- One seal pattern for four joints in the square body of a servo drive, to IP54.
- The joint faces are 57.2 mm square with 3 mm cut off each corner. The narrowest wall is 3.0 mm, so its inside is 51.2 mm square. The cast housing behind the last joint tapers: its face there is only 56.2 mm wide and ends 28.1 mm below the axis.
- Metal stops inside each joint hold the faces 0.8 mm apart. They are 5.4 mm across and centred at ±23 mm from the axis both ways in two joints, ±19.2 mm in the others.
- Centring lips reach 25.35 mm from the axis.
- Four M3 screws close each joint.
- The joint nearest the motor may reach 110 °C.
- 32,000 a year.

With the gap fixed at 0.8 mm, a 1 mm sheet is squeezed by a fifth, enough to follow a cast or machined face without overstraining the rubber. The 110 °C joint asks for fluororubber. I use it in all four, so that one pattern cannot end up in the wrong place.

The stops reach 25.7 mm from the axis at most, so the opening is 51.6 mm square, 25.8 mm to each side. This clears both stop patterns and the lips. The outside is 57.0 mm square, 0.1 mm inside the tubes' edge, with the same cut corners. At the housing it stands out by 0.4 mm at the sides and below; the band still bears on 2.3 mm there. The band is 2.7 mm wide at the sides, 2.5 mm at the corners, and unbroken: no screw passes through it.

At 50 Shore A the rubber's modulus is about 2.5 MPa, but so flat a band, gripped by both faces, can't bulge freely and is about three times as stiff. A fifth of squeeze then presses with about 1.5 MPa. Over roughly 570 mm² that is 860 N, or about 210 N a screw, which M3 holds easily. The shape is flat, so it is cut from sheet on a steel-rule die.

The part in CadQuery (millimetres):

```python
"""Frame gasket."""

import cadquery as cq

FRAME = 57.2
HALF = FRAME / 2
GASKET_T = 1
CORNER_CUT = 3
RING_SCREW = 23
STOP_PAD_D = 5.4

GASKET_ROOM = RING_SCREW + STOP_PAD_D / 2 + 0.1

room = (
    cq.Workplane("XY")
    .rect(2 * GASKET_ROOM, 2 * GASKET_ROOM)
    .extrude(GASKET_T)
    .edges("|Z")
    .fillet(2)
)

gasket = (
    cq.Workplane("XY")
    .rect(2 * (HALF - 0.1), 2 * (HALF - 0.1))
    .extrude(GASKET_T)
    .edges("|Z")
    .chamfer(CORNER_CUT)
    .edges("|Z")
    .fillet(0.8)
    .cut(room)
)

result = gasket
```
